Cross wall in an underwater robot's frame; two face each other under each end of the pressure tube.

- Datum: x outboard from the centre line, z up from the ground.
- Tube: axis at x 0, z 92. It rests in a turned seat 138.6 across and 13 wide, and is lowered in from above.
- Keel plate: top at z 16, clearance holes of 4.5 at x 84 and 124.
- Wing plate: underside at z 110, the same holes at x 105 and 162.
- Clamping hoop over the tube: its screw comes down at x 79.
- Girder, 10 wide and 20 high, lies on the keel at x 62 and passes through.
- Foam float: tenon from x 119 to 147 and z 47 to 102.
- Cable plugs, 16 across, pass near x 83, z 61.
- Load: the girder pushes up with about 890 N for a short time.
- Salt water. 240 a year, one shape for all four places.

One flat outline does every job here, so the wall is routed from 12 mm black HDPE, which doesn't corrode. At 12 mm it drops into the 13 mm seat with 0.5 mm each side and stops the tube from sliding.

The saddle is open at the top, and its arc reaches down to a toe at x 30. The girder's notch is 20 mm high, so the girder bears directly on its roof: 890 / (10 × 12) = 7.4 MPa. HDPE stands that for a short pull, but would creep under a lasting one.

The cable slot is 18 × 26 for the 16 mm plugs and leaves 9 mm to the saddle. The tenon's window has 3.5 mm corners for the cutter.

Screws go into the edges, in pilot holes of 3.2 × 18 on the middle of the thickness. The wall can therefore be turned round, and one shape serves all four places.

The model, in CadQuery:

```python
"""Bulkhead. Four alike, each one side of a saddle. Drawn flat: y is the height in the robot."""

import cadquery as cq

PILOT = {2.2: 1.7, 2.9: 2.3, 3.5: 2.7, 4.2: 3.2}  # for tapping screws
DRIVE_Z = 68
PAD_X = 52
PLATE_T = 10
DECK_Z = 120
WING_Z, KEEL_TOP = DECK_Z - PLATE_T, DRIVE_Z - PAD_X
BULKHEAD_T = 12
BULKHEAD_X = 190
BULKHEAD_FOOT = 138
BULKHEAD_TOE = 30
WING_SCREW_X, KEEL_SCREW_X, BULKHEAD_PILOT = (105, 162), (84, 124), 18
HOOP_SCREW_X = 79
LEAD_WAY, LEAD_WAY_SIZE = (83, 61), (26, 18)  # where leads pass the bulkheads, plugs and all
FLOAT_Z = 47
TENON_X = (119, 147)
TENON_H = 55
GIRDER = (10, 20)
GIRDER_X = 62
GIRDER_NOTCH = 17
TUBE_Z = 92
SADDLE_D = 138.6


def rounded_slab(x, y, width, height, r):
    """A block as thick as the bulkhead, with rounded corners, centred on (x, y)."""
    return cq.Workplane("XY").center(x, y).rect(width, height).extrude(BULKHEAD_T).edges("|Z").fillet(r)


def bulkhead_holes(xs, y, depth):
    """Pilot holes in the upper or lower edge. A positive depth goes down from y."""
    return (
        cq.Workplane("XZ", origin=(0, y, 0))
        .pushPoints([(x, BULKHEAD_T / 2) for x in xs])
        .circle(PILOT[4.2] / 2)
        .extrude(depth)
    )


bulkhead = (
    cq.Workplane("XY")
    .polyline([
        (BULKHEAD_TOE, WING_Z),
        (BULKHEAD_TOE, KEEL_TOP),
        (BULKHEAD_FOOT, KEEL_TOP),
        (BULKHEAD_FOOT + 6, 36),
        (BULKHEAD_X, 54),
        (BULKHEAD_X, WING_Z),
    ])
    .close()
    .extrude(BULKHEAD_T)
    .edges("|Z")
    .edges(cq.selectors.BoxSelector((BULKHEAD_FOOT + 5, 35, 0), (BULKHEAD_X + 1, 55, BULKHEAD_T)))
    .fillet(12)
)

saddle = (
    cq.Workplane("XY")
    .moveTo(-SADDLE_D / 2, TUBE_Z + 40)
    .lineTo(-SADDLE_D / 2, TUBE_Z)
    .threePointArc((0, TUBE_Z - SADDLE_D / 2), (SADDLE_D / 2, TUBE_Z))
    .lineTo(SADDLE_D / 2, TUBE_Z + 40)
    .close()
    .extrude(BULKHEAD_T)
)
lead_way = cq.Workplane("XY").center(*LEAD_WAY).slot2D(*LEAD_WAY_SIZE, 90).extrude(BULKHEAD_T)

result = (
    bulkhead
    .cut(saddle)
    .cut(rounded_slab(sum(TENON_X) / 2, FLOAT_Z + TENON_H / 2, TENON_X[1] - TENON_X[0] + 7, TENON_H, 3.5))
    .cut(rounded_slab(GIRDER_X, KEEL_TOP, GIRDER_NOTCH, 2 * GIRDER[1], 3.5))
    .cut(lead_way)
    .cut(bulkhead_holes((*WING_SCREW_X, HOOP_SCREW_X), WING_Z, BULKHEAD_PILOT))
    .cut(bulkhead_holes(KEEL_SCREW_X, KEEL_TOP, -BULKHEAD_PILOT))
)
```
